This part carries the plugs at the back of a robot base and earths them. All positions are from the base's flat rear face, its middle, and the floor.

The face has M4 threads at ±51, heights 44 and 104. Between them a cable window, 76 wide, runs from height 30 to 114. A plastic housing covers everything; its rear wall has its inside 69.5 from the face and an opening 68 wide, from height 36 to 112, which your part must close from within.

To be carried:
- two round sockets at −14, heights 55 and 93: 28 mm shells, 36 mm square flanges behind, M3 screws at ±14 both ways;
- two M10 air unions at +21, heights 50 and 74;
- an M4 earth screw at +21, height 99.

A plug is pushed in with up to 100 N. Leads must pass freely behind. Yearly need: 1,000.

The sockets must stand 69 mm off the base with open space behind them, so the panel is a hat: an 80 × 80 face, two legs, and feet 116 wide overall. Top and bottom stay open for leads. The legs are 76 apart inside, as wide as the cable window. The face lies 0.5 inside the housing's wall and overlaps its opening all round.

It is laser-cut from 2 mm DC01 and bent four times, with 2 mm inside radius. The weakest line runs through both socket holes, where 80 − 2 × 28.5 = 23 mm remains. Taken as simply supported across 76 mm, 100 N gives 1,640 Nmm / 15.3 mm³ = 107 MPa, which DC01 bears.

The foot holes are 5 mm for M4, to take up bending tolerance. Zinc plating keeps rust off and still conducts to the earth screw.

The model, in FreeCAD:

```python
"""Connector panel. x runs forward, with the base's rear face at -99; y runs from the middle to the left, seen from behind; z runs up from the floor."""

import FreeCAD as App
import Part
from FreeCAD import Vector


def both(u, v, centre=(0, 0)):
    """The four corners of a rectangle of holes."""
    return [(centre[0] + a * u, centre[1] + b * v) for a, b in ((1, 1), (-1, 1), (-1, -1), (1, -1))]


CLEAR = {2.5: 2.9, 3: 3.4, 4: 4.5, 5: 5.5, 6: 6.6, 8: 9}
SHEET = 2
REAR_FACE = -99
PANEL_FACE, PANEL_WIDTH, PANEL_HEIGHT, PANEL_MIDDLE, PANEL_HOLES = -168, 80, 80, 74, both(51, 30, (0, 74))
PANEL_FEET = 116
SOCKETS_AT, SOCKET, SOCKET_HOLES = [(-14, 55), (-14, 93)], (28, 36, 15, 14), both(14, 14)  # shell, flange, length outside and inside
UNIONS_AT = [(21, 50), (21, 74)]
EARTH_AT = (21, 99)


def outline(points, z):
    """A polygon with square corners, at height z; a third number at a point rounds that corner."""
    corners = [Vector(p[0], p[1], z) for p in points]
    ends, arcs = [], []
    for i, p in enumerate(points):
        corner = corners[i]
        if len(p) > 2:
            r = p[2]
            back = (corners[i - 1] - corner).normalize()
            ahead = (corners[(i + 1) % len(corners)] - corner).normalize()
            centre = corner + (back + ahead) * r
            middle = centre + (corner - centre).normalize() * r
            start, end = corner + back * r, corner + ahead * r
            arcs.append(Part.Arc(start, middle, end).toShape())
            ends.append((start, end))
        else:
            arcs.append(None)
            ends.append((corner, corner))
    edges = []
    for i, arc in enumerate(arcs):
        if arc:
            edges.append(arc)
        edges.append(Part.LineSegment(ends[i][1], ends[(i + 1) % len(ends)][0]).toShape())
    return Part.Face(Part.Wire(edges))


def discs(diameter, points, x):
    """Cylinders through the sheet, forward from x, at points (y, z)."""
    return [Part.makeCylinder(diameter / 2, SHEET, Vector(x, y, z), Vector(1, 0, 0)) for y, z in points]


def shifted(points, centre):
    return [(u + centre[0], v + centre[1]) for u, v in points]


def panel_holes():
    socket_screws = [p for at in SOCKETS_AT for p in shifted(SOCKET_HOLES, at)]
    return (
        discs(SOCKET[0] + 0.5, SOCKETS_AT, PANEL_FACE)
        + discs(CLEAR[3], socket_screws, PANEL_FACE)
        + discs(10.4, UNIONS_AT, PANEL_FACE)
        + discs(CLEAR[4], [EARTH_AT], PANEL_FACE)
    )


def make_connector_panel():
    feet, leg, t = PANEL_FEET / 2, PANEL_WIDTH / 2, SHEET
    half = [(PANEL_FACE, leg, 2 * t), (REAR_FACE - t, leg, t), (REAR_FACE - t, feet), (REAR_FACE, feet), (REAR_FACE, leg - t, 2 * t), (PANEL_FACE + t, leg - t, t)]
    profile = outline(half + [(p[0], -p[1], *p[2:]) for p in half[::-1]], PANEL_MIDDLE - PANEL_HEIGHT / 2)
    panel = profile.extrude(Vector(0, 0, PANEL_HEIGHT))
    return panel.cut(panel_holes() + discs(CLEAR[4] + 0.5, PANEL_HOLES, REAR_FACE - t))


result = make_connector_panel()
Part.show(result)
```
